A camera inside a robot's equipment box looks straight down at the soil through a hole in the floor. Design its mount.

Datum: the lens axis and the floor's upper face.

- The floor is 1.5 mm sheet with a 12.4 mm hole on the axis. Two holes for 2.9 x 9.5 mm tapping screws, driven from below, lie 19 mm to either side.
- A clear disc, 16 mm across and 1.5 mm thick, is glued over the hole. The mount has to fit round it.
- The camera's board is 25 x 24 x 1 mm, offset 2.5 mm from the lens axis. Its lens stands on a block 8.5 mm square and reaches 5.5 mm from the board. Seen from the lens's side, with the offset toward +y, the board's holes at (-10.5, 12.5) and (10.5, 0) from the lens axis take 2.2 x 6.5 mm tapping screws.

The lens must not touch the disc, but should sit close to it so that the floor's hole hides little of the view. The camera weighs 3 g. It is dry in there, but the robot shakes. Ten a year.

The thickness settles nearly everything. At 8 mm, the lens ends 5.5 mm down and the disc's top lies 6.5 mm down, so 1 mm stays free. The same 8 mm gives both kinds of screw enough to bite: the floor's screws enter by 8 mm and the camera's by 5.5.

So the mount is a plain block, 46 x 30 mm, with a 9 mm square hole for the lens and its base. A 16.3 mm recess, 1.5 mm deep, fits over the disc and centres the camera on it. The block is wide enough to hold the floor's screws outside the camera's board.

PETG printed flat suits ten a year and a 3 g load. The recess faces up on the printer, so it needs no support. The pilot holes run right through, 1.7 mm for the camera and 2.3 mm for the floor screws.

The model, in CadQuery:

```python
"""Camera pod, drawn upside down about the lens axis: z points the way the lens looks. The camera's board lies on the face at z = 0, and the face at z = 8 rests on the floor."""

import cadquery as cq

PILOT = {2.2: 1.7, 2.9: 2.3}  # holes for tapping screws in PETG
camera_h = 24
camera_y = 2.5
camera_holes = ((-10.5, 12.5), (10.5, 0))
pod_t = 8
pod_screws = ((-19, 0), (19, 0))
window_d = 16
window_t = 1.5

result = (
    cq.Workplane("XY", origin=(0, camera_y, 0))
    .box(46, camera_h + 6, pod_t, centered=(True, True, False))
    .edges("|Z")
    .fillet(3)
    .faces(">Z")
    .workplane(origin=(0, 0, pod_t))
    .moveTo(0, 0)
    .rect(9, 9)
    .cutThruAll()
    .pushPoints(camera_holes)
    .hole(PILOT[2.2])
    .pushPoints(pod_screws)
    .hole(PILOT[2.9])
    .moveTo(0, 0)
    .circle((window_d + 0.3) / 2)
    .cutBlind(-window_t)
)
```
